A servo motor's encoder room opens to the rear and needs a removable lid that keeps out dust and splashes. The opening's rim is flat, 68 mm wide, and reaches from 33 mm below the shaft's axis to 36 mm above it, with bevelled lower corners. Four M3 threads lie at (±28.2, ±11) mm from the axis. A foam gasket, 1.5 mm thick when free, goes between and must end up squeezed by a third, however hard the screws are driven. The plugs inside end 1.4 mm short of the rim, near the axis, and their leads have to bend over above them. The lid must be earthed through the motor's casting, and may stand out 8 mm at most. We need 40,000 a year.

Foam can't set its own squeeze, so the lid needs hard stops. Four feet, 1 mm high and 5.2 mm across at the tip, surround the screw holes and land on the metal rim. The 1.5 mm foam is then always pressed to 1 mm. The feet, and the rim where they land, stay free of paint, so they also earth the lid.

I die-cast it in A380, with the holes cored, so nothing is machined at 40,000 a year. The plate is 2 mm thick. Its middle is raised by 2.5 mm and hollow beneath, again with 2 mm of metal. With the feet, this gives the leads 4.9 mm above the plugs, and the lid stands out only 5.5 mm in all.

The edge follows the rim, with the upper corners bevelled by 6 mm, and has 3° of draft.

CAD program (CadQuery, mm):

```python
"""Encoder cover."""

import math
import cadquery as cq

BODY = 69
BODY_FLAT = 20.5
SHIELD_TOP = 36
TAIL_FOOT = (12, 33.5)
LID_T = 2
LID_CROWN = 4.5
LID_BEVEL = 6
LID_FOOT = 1
LID_FOOT_D = 5.2
LID_SCREWS = [(x, y) for x in (-28.2, 28.2) for y in (-11, 11)]


def slope(degrees):
    return math.tan(math.radians(degrees))


def posts(spots, diameter, root, tip, angle=2):
    """Round bosses of that diameter at the tip, thicker toward the root."""
    height = abs(tip - root)
    post = cq.Solid.makeCone(
        diameter / 2 + height * slope(angle),
        diameter / 2,
        height,
        cq.Vector(0, 0, root),
        cq.Vector(0, 0, tip - root),
    )
    return cq.Workplane("XY").pushPoints(spots).eachpoint(lambda loc: post.moved(loc))


def drafted(corners, root, tip, angle, radius=3):
    """A rounded outline at the root, narrowing toward the tip."""
    outline = cq.Sketch().polygon([*corners, corners[0]]).vertices().fillet(radius)
    return cq.Workplane("XY", origin=(0, 0, root)).placeSketch(outline).extrude(tip - root, taper=angle)


def crown_outline(inset):
    """The cover's raised middle."""
    a, b = 24 - inset, 12 - 0.4 * inset
    return [(a, b), (b, a), (-b, a), (-a, b), (-a, -b), (-b, -a), (b, -a), (a, -b)]


def lid_outline(inset=0.5):
    """The casting's rim, with its upper corners bevelled."""
    side = BODY / 2 - inset
    right = [
        (TAIL_FOOT[0] - 0.3 * inset, inset - TAIL_FOOT[1]),
        (side, 0.6 * inset - BODY_FLAT + 1.5),
        (side, SHIELD_TOP - LID_BEVEL),
        (side - LID_BEVEL, SHIELD_TOP),
    ]
    return right + [(-x, y) for x, y in right[::-1]]


cover = (
    drafted(lid_outline(), 0, LID_T, 3)
    .union(drafted(crown_outline(0), LID_T, LID_CROWN, 10))
    .cut(drafted(crown_outline(2), 0, LID_CROWN - LID_T, 10))
    .union(posts(LID_SCREWS, LID_FOOT_D, 0, -LID_FOOT, 5))  # left bare, so that they earth the cover
    .cut(posts(LID_SCREWS, 3.2, LID_T, -LID_FOOT, 3))
)

result = cover
```
